In a benchtop chiller, this piece carries the power board and ties the equipment deck to the rear panel. We need 2,000 a year.

Datum: the bench under the middle of the rear; x right seen from behind, y forward, z up.

- Deck: top at z 283, rear edge at y 100, tapped M4 holes at x −106, y 115 and 188.
- Rear panel: inner face at y 2.5, 4.5 mm holes at x −84, z 317 and 381. Screws come from outside.
- Board: 140 × 90 mm, upright and facing right, centred at y 115, z 350. Its M3 holes are 130 × 80 mm apart.
- A handle pocket reaches in to x −99 (y 38 to 130, z 345 to 376). Tank insulation begins at y 214.

The deck's rear edge puts about 10 N on it. The air is dry and warm.

One sheet can do both jobs: an upright wall for the board, a flange to the panel and a foot on the deck. I use 1.5 mm galvanised steel, laser-cut and bent, which needs no paint.

The wall's outer face lies at x −95, 4 mm clear of the handle pocket, and the wall ends at y 208, 6 mm short of the tank insulation. The rear flange turns right and the foot turns left, so a driver reaches the foot screws beside the wall and not under the board. The foot runs only from y 100 to 208, where there is deck below it. The two bends therefore never meet in a corner.

The panel screws come from outside, so the flange must hold the thread. Collars 1.3 mm high add to the sheet for 2.8 / 0.7 = 4 turns of M4. The foot has plain 4.5 mm holes. Four 4.2 mm holes take clinched M3 standoffs for the board.

The model, in build123d:

```python
"""Board bracket. Carries the power board, and ties the deck to the rear panel"""

from math import radians, tan
from build123d import *

SKIN = 1
FRAME = 1.5
LIP = 16
COLLAR_H = 1.3
M4_CLEAR = 4.5
REAR_IN = SKIN + FRAME
DECK_Z = 283
DECK_Y = 100
BRACKET_X = -95
BRACKET_TOP = 400
BRACKET_END = 208
POWER_AT = (115, 350)
POWER_HOLES = (130, 80)


def grid(middle, pitch):
    return [(middle[0] + i * pitch[0] / 2, middle[1] + j * pitch[1] / 2) for i in (-1, 1) for j in (-1, 1)]


BRACKET_SCREWS = [(-84, 317), (-84, 381)]
BRACKET_FOOT_SCREWS = [(-106, 115), (-106, 188)]
CUT = Mode.SUBTRACT


def wall(y):
    """Sketch plane in x and z that looks to the rear."""
    return Plane.XZ.offset(-y)


def floor(z):
    return Plane.XY.offset(z)


def flank(x):
    """Sketch plane in y and z that looks to the right."""
    return Plane.YZ.offset(x)


def rounds(plane, points, d, depth, mode=Mode.ADD, taper=0):
    """Round bosses or holes from a plane."""
    pin = revolved([(0, 0), (d / 2, 0), (d / 2 - abs(depth) * tan(radians(taper)), depth), (0, depth)])
    add([plane.location * Pos(at) * pin for at in points], mode=mode)


def collars(face, points, side=1, thread=4):
    """Tapped collars that stand on a face of chassis sheet, on that side of its plane."""
    rounds(face, points, thread + FRAME, side * COLLAR_H)
    rounds(face.offset(side * COLLAR_H), points, thread, -side * (COLLAR_H + FRAME), CUT)


def folded(plane, corners, t, width, radius=None):
    """Sheet bent along a middle line through the corners."""
    with BuildPart(mode=Mode.PRIVATE) as strip:
        with BuildSketch(plane):
            with BuildLine():
                FilletPolyline(*corners, radius=(radius or t) + t / 2)
            trace(line_width=t)
        extrude(amount=width, dir=plane.z_dir)
    add(strip.part)


def turned(outline, place=Location(), mode=Mode.ADD):
    """An outline of (radius, z), revolved."""
    with BuildPart(mode=Mode.PRIVATE) as body:
        with BuildSketch(Plane.XZ):
            Polygon(*outline, align=None)
        revolve(axis=Axis.Z)
    add(place * body.part, mode=mode)


def revolved(outline):
    with BuildPart() as piece:
        turned(outline)
    return piece.part


x, y, z = BRACKET_X + FRAME / 2, REAR_IN + FRAME / 2, DECK_Z + FRAME / 2
with BuildPart() as bracket:
    folded(floor(DECK_Z + 8), [(x + 19, y), (x, y), (x, BRACKET_END)], FRAME, BRACKET_TOP - DECK_Z - 8)
    folded(wall(BRACKET_END), [(x - 19, z), (x, z), (x, z + LIP)], FRAME, BRACKET_END - DECK_Y)
    rounds(floor(DECK_Z), BRACKET_FOOT_SCREWS, M4_CLEAR, FRAME, CUT)
    rounds(flank(BRACKET_X), grid(POWER_AT, POWER_HOLES), 4.2, FRAME, CUT)  # self-clinching standoffs M3
    collars(wall(REAR_IN + FRAME), BRACKET_SCREWS, -1)

result = bracket.part
```
